This pinion drives the output wheel of a servo (45 teeth, module 0.5, unshifted, 4.2 mm wide) at 2.37:1 and 16.3 mm centres, and pushes it with 790 N at stall. It turns freely on a hardened 2.515 mm pin between a thrust washer at height zero and a bush at 8.1 mm, in grease; the output wheel begins at zero too, and a 2.5 mm thick steel wheel, which brings the torque and pushes with a further 370 N the same way, has to be fixed on it with its underside at 5.2 mm. A drum of 16.4 mm turns beside it at 14.3 mm from its axis, and 1,500 pinions are needed a year.

45 / 2.37 gives 19 teeth. Unshifted, the pair would want 16.0 mm centres, so I shift the pinion by 0.63 to fill 16.3 mm, which also thickens its teeth at the foot. Its 11.1 mm tips still pass the drum by 0.55 mm.

It is hobbed from 16MnCr5 and case hardened. The full teeth run for 5.2 mm and cover the whole output wheel. Above that the same teeth are turned down to a 10.2 mm stub, 2.8 mm long, onto which the driving wheel is pressed. The torque then passes through tooth flanks, and the step sets the wheel's height.

The body is 8 mm long and leaves 0.1 mm of end float. Its bore is 2.54 mm, 0.025 mm over the pin, because play here shows at the output. Both loads together press on the pin with about 1,160 / (2.5 x 8) = 58 MPa on average.

CAD program (CadQuery, mm):

```python
"""Third pinion. It is fitted stub upward."""

import math
import cadquery as cq

LEAD_IN = 0.3
CENTRE_PIN_D = 2.5
LIGHT_PRESS = 0.015
END_FLOAT = 0.1
PIN_PLAY = 0.025  # of the gears and bushes on their pins
SHIM_T = 0.2


class Gear:
    def __init__(self, module, teeth, shift, tip, thinning=0.02):
        self.module = module
        self.teeth = teeth
        self.shift = shift
        self.tip = tip  # outside diameter
        self.thinning = thinning  # of each tooth, for backlash


FINE_THINNING = 0.01  # in the last two meshes, whose backlash the horn feels
THIRD_PINION = Gear(0.5, 19, 0.63, 11.1, FINE_THINNING)
PRESSURE_ANGLE, TOOTH_CHAMFER = 20, 0.15
FIRST_Z = 38.1
FIRST_PINION_L = 3.7
THIRD_PINION_Z, THIRD_PINION_L = FIRST_Z + FIRST_PINION_L + END_FLOAT + SHIM_T, 8
THIRD_WHEEL_Z = 47.3
THIRD_STUB = (10.2, 9.5, 0.02, LEAD_IN)
CENTRE_BORE = CENTRE_PIN_D + LIGHT_PRESS + PIN_PLAY


def tooth_gaps(gear, length):
    """All the gaps of an involute gear. A tooth lies on +x."""
    alpha, pitch = math.radians(PRESSURE_ANGLE), gear.module * gear.teeth / 2
    base, root = pitch * math.cos(alpha), pitch + gear.module * (gear.shift - 1.25)
    width = gear.module * (math.pi / 2 - 2 * gear.shift * math.tan(alpha)) + gear.thinning
    start, end = max(base, root + 0.15 * gear.module), gear.tip / 2 + 0.05 * gear.module

    def flank(r):
        roll = math.acos(base / r)
        turn = width / (2 * pitch) + (math.tan(roll) - roll) - (math.tan(alpha) - alpha)
        return r * math.cos(turn), r * math.sin(turn)

    left = [flank(start + (end - start) * share) for share in (0, 0.15, 0.4, 0.7, 1)]
    right = [(x, -y) for x, y in left]
    gap = (
        cq.Workplane("XY")
        .moveTo(*right[0])
        .threePointArc((root, 0), left[0])
        .spline(left[1:], includeCurrent=True)
        .lineTo(end + gear.module, 0)
        .lineTo(*right[-1])
        .spline(right[-2::-1], includeCurrent=True)
        .close()
        .extrude(length)
        .val()
    )
    return (
        cq.Workplane("XY")
        .polarArray(0, 180 / gear.teeth, 360, gear.teeth)
        .eachpoint(lambda loc: gap.moved(loc))
    )


gear = THIRD_PINION
length = THIRD_PINION_L
stub = THIRD_STUB
stub_length = THIRD_PINION_Z + THIRD_PINION_L - THIRD_WHEEL_Z
hole = CENTRE_BORE

pinion = (
    cq.Workplane("XY")
    .circle(stub[0] / 2)
    .extrude(stub_length)
    .faces(">Z")
    .workplane()
    .circle(gear.tip / 2)
    .extrude(length - stub_length)
    .faces(">Z")
    .workplane()
    .hole(hole)
    .faces("<Z or >Z")
    .edges()
    .chamfer(TOOTH_CHAMFER)
    .cut(tooth_gaps(gear, length))
)

result = pinion
```
